- Covers the batteries of an indoor robot and carries its emergency stop. Must lift off by hand, without tools.
- Datum: floor under the wheel axle; y forward.
- Sits on a tub's rim at height 205. The rim is 2.5 mm thick: x = ±117 back to y −94, widening to ±153 at y −132, straight to −305, then an arc to −344.
- The tub's side walls have pockets at y −160 and −275, heights 194.5 to 198.5, 0.9 mm deep.
- The tub's tail wall is notched in the middle for the stop button: 85 mm wide at the rim, narrowing to 65 mm at height 181, where the notch ends.
- Front edge meets the mast deck at y −45; tops flush at height 224.
- Battery straps reach height 216.2.
- Stop button: 22 mm panel type with a 40 mm head, its panel face at y −300, height 183, tipped 45° to the rear. Contacts reach 47 mm behind the panel. A hand must strike it from behind or above.
- 100 a year.

Spring catches, guides and a tilted well in one piece would make an awkward mould, and 100 a year doesn't call for one. It is sintered in PA12, which also bends well enough for the catches.

Four tongues, 20 mm wide and 1.9 mm thick, hang about 18 mm free inside the side walls. They give 0.7 mm to snap in, a strain of 1.5 × 1.9 × 0.7 / 18² = 0.6 %. Their hooks have a 55° ramp on the holding side, so a firm pull frees them. Over their upper 11 mm the tongues stand 0.6 to 0.7 mm off the lid's own side walls, because sintering fuses a gap of 0.2 to 0.3 mm. Only about 7 mm would then stay free: the strain would be 1.5 × 1.9 × 0.7 / 7² = 4 %, and the catches some 17 times as stiff, too stiff to free by hand. Two finger slots at the tail give the grip, and let air out.

Six lugs reach 17 mm below the rim and guide the lid into the tub before the catches meet their pockets.

The roof is 2.5 mm thick. Its cross ribs end at height 217.5, 1.3 mm above the straps. The stop button's well has 1.8 mm walls, 1.5 mm where its sides flare, and a 22.3 mm hole, and widens outward to let a hand in.

The model, in CadQuery:

```python
"""Deck lid."""

import math
import cadquery as cq

SEAM_Z, DECK_Z = 205, 224
WAIST_X, BOX_X = 117, 153  # half widths between and behind the wheels
WAIST_Y = -94
BOX_Y = -132
CORNER_Y = -305
TAIL_Y = -344
TAIL_R = (BOX_X**2 + (CORNER_Y - TAIL_Y) ** 2) / (2 * (CORNER_Y - TAIL_Y))
WALL, GAP = 2.5, 0.2  # covers, and their play
DRAFT, SEAM_LEAN = 0.6, 3  # degrees: of the walls of the tub, here called the shell, which the lid follows, and of the seam at its front
EYE_Z = 150
STOP_AT, NOTCH_WALL, STOP_HOLE = (0, -300, 183), 1.8, 22.3  # floor of the notch; 22 mm panel hole to IEC 60947-5
STOP_NOTCH = [(0, 50, 56), (27, 62, 64), (66, 114, 64)]  # height over that floor, width, length
GRIP_SLOT_X, GRIP_SLOT_H = (66, 126), 8
LID_TABS_Y = (-160, -275)
LID_TAB_W = 20
CATCH_Z = (194.5, 198.5)
LUG_W, LUG_T, LUG_LEAD, LUG_DROP, LUG_TAIL_X = 12, 4, 3, 17, 56  # they guide the lid into the shell
DECK_T = 5
BULKHEAD_TOP = DECK_Z - DECK_T
MAST_W = 64
MAST_HALF = MAST_W / math.sqrt(2)
X, Z = cq.Vector(1, 0, 0), cq.Vector(0, 0, 1)


def span(half):
    return -half, half


def lean(height, angle):
    """How far a line that leans by an angle moves aside over a height."""
    return height * math.tan(math.radians(angle))


def block(x, y, z):
    """A box between pairs of coordinates."""
    size = [abs(b - a) for a, b in (x, y, z)]
    return cq.Workplane("XY").box(*size, centered=False).translate((min(x), min(y), min(z)))


def drawn_in(z):
    """How far the draft takes the base's walls in at a height."""
    return lean(DECK_Z - z, DRAFT)


def on_wall(spot, outward):
    """The upright plane across a drafted wall that would pass through spot if it stood upright; its x points into the wall."""
    return cq.Plane(spot - outward * drawn_in(spot.z), Z * lean(1, DRAFT) - outward, Z.cross(outward))


def seam_y(z):
    """Where the lid ends at the front, a gap behind the leaning seam."""
    return -MAST_HALF - GAP / math.cos(math.radians(SEAM_LEAN)) - lean(z - BULKHEAD_TOP, SEAM_LEAN)


STOP = cq.Plane(STOP_AT, (1, 0, 0), (0, -1, 1))


def rear_body(inset, z0, z1):
    """The tail's body between two heights, shrunk by inset; it is open toward the masts."""
    # a side's walls all move in by 1 when its corners move by this
    inward = cq.Vector(-1, -math.tan(math.atan2(BOX_X - WAIST_X, WAIST_Y - BOX_Y) / 2), 0)
    corners = [(-20, 0), (WAIST_X, 0), (WAIST_X, WAIST_Y), (BOX_X, BOX_Y), (BOX_X, TAIL_Y - 20), (-20, TAIL_Y - 20)]
    plan = cq.Wire.makePolygon([cq.Vector(x, y, DECK_Z) + inward * inset for x, y in corners], close=True)
    side = cq.Solid.extrudeLinear(plan, [], inward * drawn_in(z0) - Z * (DECK_Z - z0))
    tail = cq.Solid.makeCone(
        TAIL_R - inset - drawn_in(z0), TAIL_R - inset, DECK_Z - z0, cq.Vector(0, TAIL_Y + TAIL_R, z0), Z
    )
    profile = [(TAIL_Y - 50, z0), (seam_y(z0), z0), (seam_y(z1), z1), (TAIL_Y - 50, z1)]
    return (
        cq.Workplane(obj=side)
        .mirror("YZ", union=True)
        .intersect(cq.Workplane(obj=tail))
        .edges()
        .filter(lambda e: abs(e.tangentAt(0.5).z) > 0.9 and e.Center().y < WAIST_Y / 2)
        .fillet(2)
        .intersect(cq.Workplane("YZ").polyline(profile).close().extrude(BOX_X + 10, both=True))
    )


def stop_notch(grow):
    sections = [
        cq.Workplane(STOP).workplane(offset=z if z else -grow).rect(width + 2 * grow, length + 2 * grow).val()
        for z, width, length in STOP_NOTCH
    ]
    return cq.Workplane(obj=cq.Solid.makeLoft(sections, True))


CATCH_X = BOX_X - WALL - drawn_in(CATCH_Z[0])  # the wall's inner face


def lid_lugs(s):
    """Planes across the side, the shoulder and the tail of the shell's rim."""
    waist, corner = cq.Vector(s * WAIST_X, WAIST_Y, SEAM_Z), cq.Vector(s * BOX_X, BOX_Y, SEAM_Z)
    centre = cq.Vector(0, TAIL_Y + TAIL_R, SEAM_Z)
    radial = cq.Vector(s * LUG_TAIL_X, -math.sqrt(TAIL_R**2 - LUG_TAIL_X**2), 0)
    spots = [
        (cq.Vector(s * BOX_X, sum(LID_TABS_Y) / 2, SEAM_Z), X * s),
        (waist + (corner - waist) * 0.3, Z.cross(corner - waist) * s),
        (centre + radial, radial),
    ]
    return [on_wall(spot, outward.normalized()) for spot, outward in spots]


lid = (
    rear_body(0, SEAM_Z, DECK_Z)
    .cut(block(span(BOX_X), (-MAST_HALF - GAP, 0), (SEAM_Z - 1, DECK_Z + 1)))
    .faces(">Z or <Z")
    .edges()
    .filter(lambda e: e.Center().y < -MAST_HALF - 1)
    .chamfer(0.8)
    .cut(rear_body(WALL, SEAM_Z, DECK_Z - WALL))
)
for y in (-MAST_HALF - 2, -110, -170, -230, -280):  # ribs
    lid = lid.union(block(span(WAIST_X - 1 if y > BOX_Y else BOX_X - 1), (y - 2, y), (DECK_Z - 6.5, DECK_Z - 1)))
for s in (-1, 1):
    # spring catches, whose 55 degree ramp lets go at a firm pull
    # they hang 0.6 off the lid's own wall, as sintering fuses a narrower gap
    tab = [(1, 20.5), (-2.4, 20.5), (-2.4, -3.8), (-0.6, -3.8), (0.7, -1.6), (0.7, -0.8), (-0.5, 0.03), (-0.5, 17.5), (1, 17.5)]
    tab = [(s * (CATCH_X + x), CATCH_Z[1] + z) for x, z in tab]
    for y in LID_TABS_Y:
        lid = lid.union(cq.Workplane("XZ", origin=(0, y, 0)).polyline(tab).close().extrude(LID_TAB_W / 2, both=True))
    face, top = WALL + GAP, DECK_Z - SEAM_Z - 1
    lug = [(1, top), (face + LUG_T, top), (face + LUG_T, -LUG_DROP), (face + LUG_LEAD, -LUG_DROP), (face, 2 * LUG_LEAD - LUG_DROP), (face, 1), (1, 1)]
    for place in lid_lugs(s):
        lid = lid.union(cq.Workplane(place).polyline(lug).close().extrude(LUG_W / 2, both=True))
    # finger slots, which let the air out too
    x0, x1 = GRIP_SLOT_X
    slot = [(s * x0, SEAM_Z), (s * x1, SEAM_Z), (s * (x1 - 3), SEAM_Z + GRIP_SLOT_H), (s * (x0 - 3), SEAM_Z + GRIP_SLOT_H)]
    lid = lid.cut(cq.Workplane("XZ", origin=(0, CORNER_Y, 0)).polyline(slot).close().extrude(CORNER_Y - TAIL_Y))
for inset, z in ((WALL + GAP, EYE_Z), (1, SEAM_Z)):  # the stop button's well hangs behind the shell's wall
    lid = lid.union(stop_notch(NOTCH_WALL).intersect(rear_body(inset, z, DECK_Z)))
lid = lid.cut(stop_notch(0))
lid = lid.cut(cq.Workplane(STOP).circle(STOP_HOLE / 2).extrude(4, both=True))

result = lid
```
